- Fixed half of the joint at which a drone's arm folds up by 105°. 2,000 a year; rain.
- Datum: arm axis at the parting face; X outward, Z up.
- Body: shell stub, 42 outside, 37.6 bore, ends at x −9. Two upright 8 mm pillars cross the axis at x −77 and −89.
- Arm half: 33.8 mm spigot, 2.5 long. Its knuckle is 8 wide, radius 5, with a square 5 mm heel, on a 4 mm pin at z 29.5. A 1.2 mm friction washer on each side is squeezed to 1.0.
- Lock: M5 bolt along X at z −31, hung in the arm half and swung up into place. Its nut bears from behind with a 10 mm nose, 2.5 long, which must keep a slack bolt from swinging out.
- Seal between the faces: ring, 37 bore, 1.5 cord.
- An 8 mm cable loom passes through.
- Thrust: 47 N upwards at x 255.

Thrust bends the joint with 12 N m and pulls on the lock with 12 / 0.0605 = 198 N. Hinge lug, ring and lock lug share one section, so the sleeve starts as an extruded 6061-T6 profile. Turning leaves a 9 mm collar and an 87 mm spigot that reaches past both pillars.

The spigot is 37.4 mm outside, for 0.1 mm of glue, and 34 mm inside. At the first pillar hole, 15.6 N m on about 1,170 mm³ gives 13 MPa before the hole's own stress concentration. The bore leaves 13 mm beside each pillar for the loom.

The fork's slot is 10 mm wide: knuckle plus squeezed washers. Its floor slopes 15°, so the heel lands flat at 105° and stops the arm.

Below, a 6.4 mm slot admits the bolt. A 10.4 mm seat, 2 mm deep, captures the nut's nose. The seal's groove is 1.15 mm deep, and the ring is stretched slightly to stay in it.

The model, in FreeCAD:

```python
"""Root sleeve."""

import math
import FreeCAD as App
import Part
from FreeCAD import Vector

GLUE = 0.1  # bond line
LEAD_IN = 0.5
WALL = 2.2
STUB_D = 42
STUB_END = 206
PILLAR_HOLE = 8.1
PILLAR_R = (126, 138)
JOINT_R = 215
COLLAR_D = 48
ROOT_COLLAR_L = JOINT_R - STUB_END
ROOT_SPIGOT_L = 87
ROOT_BORE = 34
SEAL_BORE = 37
SEAL_STRETCH = 0.6
SEAL_GROOVE_W = 2.1
SEAL_GROOVE_H = 1.15
HINGE_Z, KNUCKLE_R, FORK_W, KNUCKLE_W = 29.5, 5, 18.2, 8
FRICTION_GAP = 1
FORK_BACK_R = 8
LOCK_Z, LOCK_LUG_R, LUG_BLEND = -31, FORK_W / 2, 2
LOCK_SLOT_W = 6.4
LOCK_SLOT_Z = -25.5
LOCK_SEAT_D = 10.4
LOCK_SEAT_L = 2
PIN_HOLE = 4
ARM_FOLD = 105
X, Y, Z = Vector(1, 0, 0), Vector(0, 1, 0), Vector(0, 0, 1)


def circles(shape, radius):
    return [e for e in shape.Edges if isinstance(e.Curve, Part.Circle) and abs(e.Curve.Radius - radius) < 1e-4]


def line(y1, z1, y2, z2):
    return Part.LineSegment(Vector(0, y1, z1), Vector(0, y2, z2)).toShape()


def arc(y, z, radius, start, end):
    """An arc about (y, z) in the YZ plane, from one angle to another."""
    points = [Vector(0, y + radius * math.cos(a), z + radius * math.sin(a)) for a in (start, (start + end) / 2, end)]
    return Part.Arc(*points).toShape()


def collar_outline(upper_lug_w):
    """The collar's section: a ring, the hinge lug above and the slotted lock lug below."""
    ring_r = COLLAR_D / 2
    blend_r = ring_r + LUG_BLEND  # the blends' centres lie on this circle
    top = HINGE_Z + KNUCKLE_R
    upper_y = upper_lug_w / 2
    upper_a = math.acos((upper_y + LUG_BLEND) / blend_r)
    upper_z = blend_r * math.sin(upper_a)
    lower_a = math.acos((LOCK_LUG_R + LUG_BLEND) / blend_r)
    lower_z = -blend_r * math.sin(lower_a)
    slot_y = LOCK_SLOT_W / 2
    tip_a = math.acos((slot_y + LEAD_IN) / (LOCK_LUG_R - LEAD_IN))
    tip_z = LOCK_Z - (LOCK_LUG_R - LEAD_IN) * math.sin(tip_a)

    side = Part.Wire([
        line(upper_y, top, upper_y, upper_z),
        arc(upper_y + LUG_BLEND, upper_z, LUG_BLEND, math.pi, math.pi + upper_a),
        arc(0, 0, ring_r, upper_a, -lower_a),
        arc(LOCK_LUG_R + LUG_BLEND, lower_z, LUG_BLEND, math.pi - lower_a, math.pi),
        line(LOCK_LUG_R, lower_z, LOCK_LUG_R, LOCK_Z),
        arc(0, LOCK_Z, LOCK_LUG_R, 0, -tip_a),
        arc(slot_y + LEAD_IN, tip_z, LEAD_IN, -tip_a, -math.pi),
        line(slot_y, tip_z, slot_y, LOCK_SLOT_Z - LEAD_IN),
        arc(slot_y - LEAD_IN, LOCK_SLOT_Z - LEAD_IN, LEAD_IN, 0, math.pi / 2),
    ])
    edges = side.Edges + side.mirror(Vector(0, 0, 0), Y).Edges
    edges.append(line(-upper_y, top, upper_y, top))
    edges.append(line(LEAD_IN - slot_y, LOCK_SLOT_Z, slot_y - LEAD_IN, LOCK_SLOT_Z))
    return Part.Face(Part.Wire(Part.sortEdges(edges)[0]))


def seal_groove(inside):  # for an O-ring
    outer = Part.makeCylinder(inside / 2 + SEAL_GROOVE_W, SEAL_GROOVE_H, Vector(0, 0, 0), -X)
    return outer.cut(Part.makeCylinder(inside / 2, SEAL_GROOVE_H, Vector(0, 0, 0), -X))


ROOT_SPIGOT_D = STUB_D - 2 * (WALL + GLUE)
FORK_SLOPE = ARM_FOLD - 90  # the fork's floor falls toward the fuselage, so that the whole heel of the folded knuckle lands on it
FORK_TILT = App.Placement(Vector(0, 0, HINGE_Z), App.Rotation(Y, -FORK_SLOPE))

sleeve = collar_outline(FORK_W).extrude(Vector(-ROOT_COLLAR_L, 0, 0))
back = Vector(-ROOT_COLLAR_L, 0, HINGE_Z + KNUCKLE_R)
sleeve = sleeve.makeFillet(FORK_BACK_R, [e for e in sleeve.Edges if (e.CenterOfMass - back).Length < 1e-4])

fork_gap = KNUCKLE_W + 2 * FRICTION_GAP
gap = Part.makeBox(COLLAR_D, fork_gap, COLLAR_D, Vector(-COLLAR_D / 2, -fork_gap / 2, -KNUCKLE_R))
sleeve = sleeve.cut(gap.transformed(FORK_TILT.toMatrix()))
cheek_w = (FORK_W - fork_gap) / 2
cheeks = [Part.makeCylinder(KNUCKLE_R, cheek_w, Vector(0, y, HINGE_Z), -Y) for y in (FORK_W / 2, -fork_gap / 2)]
sleeve = sleeve.multiFuse(cheeks).removeSplitter()
sleeve = sleeve.cut(Part.makeCylinder(PIN_HOLE / 2, FORK_W + 2, Vector(0, -FORK_W / 2 - 1, HINGE_Z), Y))

# bonded into the stub, and runs on into the frame
spigot = Part.makeCylinder(ROOT_SPIGOT_D / 2, ROOT_SPIGOT_L, Vector(-ROOT_COLLAR_L, 0, 0), -X)
sleeve = sleeve.fuse(spigot).removeSplitter()
sleeve = sleeve.cut(Part.makeCylinder(ROOT_BORE / 2, ROOT_COLLAR_L + ROOT_SPIGOT_L, Vector(0, 0, 0), -X))
spigot_end = min(circles(sleeve, ROOT_SPIGOT_D / 2), key=lambda e: e.CenterOfMass.x)
sleeve = sleeve.makeChamfer(LEAD_IN, [spigot_end] + circles(sleeve, ROOT_BORE / 2))

sleeve = sleeve.cut(seal_groove(SEAL_BORE + SEAL_STRETCH))
for radius in PILLAR_R:
    sleeve = sleeve.cut(Part.makeCylinder(PILLAR_HOLE / 2, COLLAR_D, Vector(radius - JOINT_R, 0, -COLLAR_D / 2), Z))
sleeve = sleeve.cut(Part.makeCylinder(LOCK_SEAT_D / 2, LOCK_SEAT_L, Vector(-ROOT_COLLAR_L, 0, LOCK_Z), X))

result = sleeve.removeSplitter()
Part.show(result)
```
